Where a motor's supply cable enters its plastic outlet, water must be kept out to IP65. The cable's round jacket is 8.4 mm across. It runs through a seat 10.6 mm across and 2.6 deep, measured from the face on which a screwed cap closes, and the cap leaves a hole of about 8.6 mm round the cable. The seal is threaded onto the cable before the cap. Another part takes any pull on the cable. Oil mist reaches it, and 50,000 are needed a year.

Cap, seat and jacket enclose a ring-shaped space, so a plain rubber ring that is too long for it will do. I make it of NBR, because of the oil, and press it in a shut mould.

The bore is 8.4 and the outside 10.6, so it slides on and goes in with little force. The length is 3.2 mm in a seat 2.6 deep, and the cap has to press it 0.6 mm shorter. Rubber keeps its volume: 0.6 mm of this ring is π/4 × (10.6² − 8.4²) × 0.6 = 20 mm³. The seat's wall doesn't give, so that rubber closes on the jacket, by up to 0.3 mm all round, less what enters the cap's hole. It therefore also takes up a jacket that is slightly thin or out of round. Both ends are alike, so it can't be fitted the wrong way.

CAD program (CadQuery, mm):

```python
"""Power bush."""

import cadquery as cq

BUSH_WALL = 1.1
BUSH_L = 2.6
BUSH_SQUEEZE = 0.6
POWER = dict(at=60, lean=0, wide=26, top=14.8, long=30, lead=8.4, cap_x=8.3, screw=(9, 19), slot=(10.6, 18.5, 28))


def ring(outside, bore, high):
    return cq.Workplane("XY").circle(outside / 2).circle(bore / 2).extrude(high)


outlet = POWER

result = ring(outlet["lead"] + 2 * BUSH_WALL, outlet["lead"], BUSH_L + BUSH_SQUEEZE)
```
